Two steel side plates, each 8 mm thick, carry the wheels of a crawler's track between them. The inner plate is part of the welded frame; the outer one must come off for a track change. We need the piece that holds them apart.

- Distance between the plates' facing sides: 104 mm.
- Both plates have a 17.5 mm hole on this piece's axis. The outer one takes an M16 x 35 bolt over a 3 mm washer.
- A square frame tube butts against the far side of the inner plate, around the hole, so nothing may stand out there.
- At one place in three, a track tensioner's anchor is welded on; its face stands 16 mm from the axis, and it pushes level with up to 7.3 kN, midway between the plates and 38 mm above the axis.
- Load at every place: up to 2.4 kN vertically, at the outer plate.
- Mud and water. 1,800 a year.

I turn it from 32 mm S235 bar. That puts its flank 16 mm from the axis, just where the anchor's face needs it, and mild steel welds well to plate and anchor.

The outer plate's load acts 108 mm from the foot: 2,400 x 108 / 3,217 mm³ = 81 MPa. The tensioner pushes at half length: at most 7,300 x 52 / 3,217 = 118 MPa, with 7,300 x 38 / 6,434 = 43 MPa of twist. All together that is 161 MPa, 72% of the 225 MPa at which S235 bar of this thickness yields.

A 17.2 mm spigot centres the post in the inner plate's hole for welding. It is 6 mm long in an 8 mm plate, so it stays 2 mm below the face that the frame tube meets.

The other end is square and tapped M16, 30 mm deep. After washer and plate the bolt has 35 - 3 - 8 = 24 mm left, one and a half diameters of thread. A 1 mm chamfer breaks the edge there.

The model, in OpenSCAD:

```openscad
// Post, drawn upright: its axis, level on the machine, is z here. z = 0 is the inner plate's face, and the outer plate lies on top.

$fn = 96;
eps = 0.01;

LEAD = 1;  // chamfer on the spigot's tip and the tapped end
POST_D = 32;
POST_TAP = 30;
POST_SPIGOT = 17.2;
POST_SPIGOT_L = 6;
PLATE_DY = 52;

// The room of a blind tapped hole that runs down from z = 0.
module tapped(d, pitch, deep) {
    core = (d - pitch) / 2;
    drilled = deep + 3 * pitch;
    rotate_extrude()
        polygon([
            [0, eps],
            [0, -drilled - core * tan(20)],
            [core, -drilled],
            [core, -deep],
            [d / 2, -deep],
            [d / 2, eps]
        ]);
}

r = POST_D / 2;
s = POST_SPIGOT / 2;
top = 2 * PLATE_DY;

difference() {
    rotate_extrude()
        polygon([
            [0, -POST_SPIGOT_L],
            [s - LEAD, -POST_SPIGOT_L],
            [s, LEAD - POST_SPIGOT_L],
            [s, 0],
            [r, 0],
            [r, top - LEAD],
            [r - LEAD, top],
            [0, top]
        ]);
    translate([0, 0, top])
        tapped(16, 2, POST_TAP);
}
```
